- Carries 22 A of RF at 13.56 MHz from a moving lift to the floor of a vacuum chamber, so that none flows through the lift's bellows and bearing.
- Datum: the lift's axis at the floor, z up.
- Upper end: a 46 mm round pad, centred on the axis, its face 35.3 mm above the floor. It rises a further 35 mm at every wafer, some 20 times an hour. Three insulating bushes of 6 mm stand through it on radius 15 mm, at 53°, 173° and 293°.
- Lower end: two M4 holes at x -44 and -35, y 1, under a clamp plate.
- Room: x down to -121, y within ±25. Stay outside a circle of radius 120 about x -89, y -118, where a hoop moves. The 46 mm bellows stands under the pad.
- Vacuum, fluorine plasma, radiant heat from a 500 °C plate above.
- 150 a year; replaced as a wear part.

Two ends that part by 35 mm at every wafer need a conductor that bends easily, and RF runs only in the outer few hundredths of a millimetre. Thin foil serves both. I use 5052-H32 sheet, 0.25 mm thick: fluorine hardly attacks it, and it is springier than pure aluminium. It stays bare, so that both ends make contact.

The strap is 18 mm wide and rolled to a half loop of 17.5 mm inside radius. Its long legs share the bending. I estimate a stress range of 120 MPa over the stroke, still to be proved by a life test. Stress grows with thickness, so 0.5 mm foil would see about 240 MPa, beyond its yield.

The loop's end reaches x -114.8, 6 mm short of the wall. Loop and legs run between y 5 and 23, which keeps them 3 mm clear of the hoop. Its upper end is a full 46 mm disc with three 6.2 mm holes. The foot widens sideways to its screws, so a key reaches them beside the loop.

The model, in CadQuery:

```python
"""Return strap. A loop of foil that takes the RF past bellows and ball bush, from the ground strap's pad to the cavity's floor. Origin on that floor, on the lift's shaft."""

import cadquery as cq

CLEAR = {3: 3.4, 4: 4.5, 5: 5.5, 6: 6.6}
FLOOR = 14
ARM_Z = 41
ARM_T = 8
ARM_PAD_D = 46
ARM_BUSH_HOLE = 6.2
GROUND_T = 0.3
RETURN_ANGLE, RETURN_T, RETURN_W, RETURN_LOOP_X = -8, 0.25, 18, -97  # the return strap leaves the arm's pad on a tangent; x from the lift's shaft
RETURN_SCREWS = [(-44, 1), (-35, 1)]
RETURN_TAB_R = 5
LIFT_ANGLES = (45, 135)
CAP_SCREW_R = 15

ARM_TOP = ARM_Z + ARM_T + GROUND_T
RETURN_R = (ARM_TOP - FLOOR - RETURN_T) / 2


def return_foot():
    """The return strap's foot; its screws stand beside the loop, where a key reaches them from above."""
    (left, y), (right, _), r, rim = *RETURN_SCREWS, RETURN_TAB_R, ARM_PAD_D / 2
    holes = cq.Workplane("XY").pushPoints(RETURN_SCREWS).circle(CLEAR[4] / 2).extrude(RETURN_T)
    return (
        cq.Workplane("XY", origin=(left - r, y - r, 0))
        .box(right - left + 2 * r, rim - y + r, RETURN_T, centered=False)
        .edges("|Z and <Y")
        .fillet(r)
        .cut(holes)
    )


rim, top = ARM_PAD_D / 2, ARM_TOP - FLOOR

loop = (
    cq.Workplane("XZ", origin=(0, rim, 0))
    .moveTo(0, top)
    .lineTo(RETURN_LOOP_X, top)
    .threePointArc((RETURN_LOOP_X - RETURN_R, RETURN_R + RETURN_T), (RETURN_LOOP_X, RETURN_T))
    .lineTo(RETURN_SCREWS[0][0], RETURN_T)
    .lineTo(RETURN_SCREWS[0][0], 0)
    .lineTo(RETURN_LOOP_X, 0)
    .threePointArc((RETURN_LOOP_X - RETURN_R - RETURN_T, RETURN_R + RETURN_T), (RETURN_LOOP_X, top + RETURN_T))
    .lineTo(0, top + RETURN_T)
    .close()
    .extrude(RETURN_W)
)

pad = cq.Workplane("XY", origin=(0, 0, top)).circle(ARM_PAD_D / 2).extrude(RETURN_T)
bush_holes = (
    cq.Workplane("XY", origin=(0, 0, top))
    .polarArray(CAP_SCREW_R, LIFT_ANGLES[0] - RETURN_ANGLE, 360, 3)
    .circle(ARM_BUSH_HOLE / 2)
    .extrude(RETURN_T)
)

strap = loop.union(return_foot()).union(pad).cut(bush_holes)

result = strap
```
